Job: upper half of a drone's arm clamp, and floor for its electronics. Datum: flight stack centre, x forward, y left, in mm.

- Eight M3 press nuts at (±15.25, ±15.25), (19.3, ±22.7) and (−25.0, ±21.1), pulled from below. Body 4.1 across the knurl, 2.3 long; 90° head, 5.0 across. They must end short of the arms beneath.
- M3 screws from below at (29.8, ±13.7), (−29.8, ±12) and (−80.6, ±10).
- M2 boards on a 20 square at the datum, and on 25.5 and 20 squares about (−55.2, 0).
- A heat sink at (−55.2, 0), dropped in from above. Its neck is 0.1 a side inside the hexagon (±10.5, 0), (±5.3, ±5.9). Its head has a 45° shoulder, 1 mm beyond that hexagon.
- Arms run to motors at (44.7, ±89) and (−92.9, ±89), held to 64.5 and 90 from these. Landing: 100 N at one.
- Cables pass through between the rear arms, around (−31, 0).
- Must not conduct; cheap material.
- 600 yearly.

Boards lie directly over this plate, so it is glass-epoxy laminate, which insulates and costs far less than carbon. It is routed from 2.4 mm sheet. That is 0.1 mm more than the nuts' length, so their heads pull the plate onto the arms. Ordinary sheet can be more than 0.1 mm thin, and the nuts would then touch the arms: measure each sheet before routing, and use only 2.4 to 2.5 mm.

Each nut seat is a 4.0 mm bore, 0.1 mm under the knurl, with a 5.0 mm countersink on top. The other M3 holes are 3.2 mm with a lead-in below.

The front half spreads into ears over the arms. The tail narrows to 25.8 mm between the transmitter's holes and widens to 31.6 mm at the front pair and 30 mm at the rear pair, because the outer holes lie at y ±12.75.

The heat sink's window has a 1 mm bevel at 45° on its upper edge, so the head drops in and cannot fall through. A landing is estimated to put 155 MPa into the plate, against at least 345 MPa of strength. That needs a test.

The model, in CadQuery:

```python
"""Rear plate."""

from math import cos, radians, sin, sqrt, tan
import cadquery as cq

M3_CLEAR, M2_CLEAR = 3.2, 2.2  # ISO 273, fine
PRESS_NUT_HEAD_D = 5.0
PRESS_NUT_SEAT_D = 4.0
PLATE_T = 2.4
EDGE_CHAMFER = 0.5
CORNER_R = 1.1
LEAD_IN = 0.3
WHEELBASE = 225.0
MOTOR_Y = 89.0
FRONT_MOTOR = (44.7, MOTOR_Y)
REAR_MOTOR = (FRONT_MOTOR[0] - sqrt(WHEELBASE**2 - (2 * MOTOR_Y) ** 2), MOTOR_Y)
FRONT_ANGLE, REAR_ANGLE = 69.0, 135.0
STACK, SMALL_STACK = 30.5, 20.0  # flight stack, 30.5 x 30.5 M3 and 20 x 20 M2
VTX_X = -55.2
VTX, SMALL_VTX = 25.5, 20.0  # video transmitter, 25.5 x 25.5 and 20 x 20
CAGE_Y = 13.7
MID_POST = (-29.8, 12.0)
TAIL_POST = (-80.6, 10.0)
CAGE_LEG = (29.8, CAGE_Y)
FRONT_NUT_REACH, REAR_NUT_REACH = 71.0, 96.0  # from the motor axis along the arm
FRONT_LOBE = [(22.5, 6.3, 2.0), (31.0, 8.7, 2.0), (33.2, 11.2, 2.0), (33.2, 15.5, 2.0), (31.0, 17.6, 2.0)]
WAIST = [(16.9, 30.7), (10.5, 19.6, 2.0), (-8.5, 19.6, 2.0), (-24.4, 30.5)]
SPINE_Y = 2.1
REAR_SHOULDER = [(25.8, 18.9), (26.8, 26.7)]
BAY_Y, TAIL_Y, TAIL_X = 12.9, 15.0, -84.0
REAR_BAY = [(-38.0, 16.0, 2.0), (-43.0, 15.8, 2.0), (-46.3, BAY_Y, 2.0)]
TAIL = [(-62.5, BAY_Y), (-65.0, TAIL_Y), (-75.0, TAIL_Y, 6.0), (TAIL_X, 12.3, 3.0), (TAIL_X, 7.3, 2.0)]
REAR_NOTCH = (-80.0, 4.0, 2.0)
CABLE_WINDOW = [(-23.0, 1.6, 1.5), (-32.3, 5.0, 1.5), (-37.8, 0, 1.5)]
TAIL_WINDOW = [(-75.7, SPINE_Y), (-69.0, SPINE_Y), (-66.0, 5.0), (-69.6, 8.6), (-75.7, 5.0)]
SINK_WINDOW = [(10.5, 0), (5.3, 5.9), (-5.3, 5.9), (-10.5, 0)]
SINK_CORNER_R = 0.6
SINK_SEAT = 1.0  # the window's upper edge is bevelled at 45 degrees, and the head lies in the bevel


def outline(corners, radius=CORNER_R):
    """A closed wire through the corners, each rounded by its own radius or the common one."""
    points = [cq.Vector(c[0], c[1]) for c in corners]
    arcs = []
    for i, corner in enumerate(corners):
        r = corner[2] if len(corner) > 2 else radius
        back = (points[i - 1] - points[i]).normalized()
        ahead = (points[(i + 1) % len(points)] - points[i]).normalized()
        reach = r / tan(back.getAngle(ahead) / 2)
        arcs.append((points[i] + back * reach, points[i] + ahead * reach))
    wire = cq.Workplane("XY").moveTo(arcs[-1][1].x, arcs[-1][1].y)
    for start, end in arcs:
        wire = wire.lineTo(start.x, start.y).tangentArcPoint((end.x, end.y), relative=False)
    return wire.close()


def other_side(corners):
    return [(x, -y, *rest) for x, y, *rest in corners]


def whole(half):
    """The corners of a symmetric outline, from its left half."""
    return [*half, *other_side([c for c in reversed(half) if c[1] != 0])]


def both_sides(*places):
    return [(x, side * y) for x, y in places for side in (1, -1)]


def square(size, x=0.0):
    return both_sides((x + size / 2, size / 2), (x - size / 2, size / 2))


def step(start, length, angle):
    return (start[0] + length * cos(radians(angle)), start[1] + length * sin(radians(angle)))


FRONT_NUT = step(FRONT_MOTOR, -FRONT_NUT_REACH, FRONT_ANGLE)
REAR_NUT = step(REAR_MOTOR, -REAR_NUT_REACH, REAR_ANGLE)
ARM_SCREWS = both_sides(FRONT_NUT, REAR_NUT)
STACK_SCREWS = square(STACK)
POST_SCREWS = both_sides(CAGE_LEG, MID_POST)
PRESS_NUTS = ARM_SCREWS + STACK_SCREWS
REAR_SCREWS = POST_SCREWS + both_sides(TAIL_POST)

# A routed plate with chamfered rims
part = (
    outline(whole([*FRONT_LOBE, *REAR_SHOULDER, *WAIST, *REAR_BAY, *TAIL, REAR_NOTCH]))
    .extrude(PLATE_T)
    .faces("|Z")
    .edges()
    .chamfer(EDGE_CHAMFER)
)
for window in (TAIL_WINDOW, other_side(TAIL_WINDOW), whole(CABLE_WINDOW)):
    part = part.cut(outline(window).extrude(PLATE_T))

# The heat sink's window
sink = outline(whole(SINK_WINDOW), SINK_CORNER_R).extrude(PLATE_T).translate((VTX_X, 0, 0))
sink_x, sink_y = SINK_WINDOW[0][0], SINK_WINDOW[1][1] + 0.1
part = (
    part.cut(sink)
    .edges(
        cq.selectors.BoxSelector(
            (VTX_X - sink_x, -sink_y, PLATE_T - 0.1),
            (VTX_X + sink_x, sink_y, PLATE_T + 0.1),
        )
    )
    .chamfer(SINK_SEAT)
)

# The M3 holes have a lead-in where their screws enter, from below
part = (
    part.faces("<Z")
    .workplane(origin=(0, 0, 0))
    .pushPoints(REAR_SCREWS)
    .cskHole(M3_CLEAR, M3_CLEAR + 2 * LEAD_IN, 90)
)
part = (
    part.faces(">Z")
    .workplane(origin=(0, 0, 0))
    .pushPoints(square(SMALL_STACK) + square(VTX, VTX_X) + square(SMALL_VTX, VTX_X))
    .hole(M2_CLEAR)
)
part = (
    part.faces(">Z")
    .workplane(origin=(0, 0, 0))
    .pushPoints(PRESS_NUTS)
    .cskHole(PRESS_NUT_SEAT_D, PRESS_NUT_HEAD_D, 90)
)

result = part
```
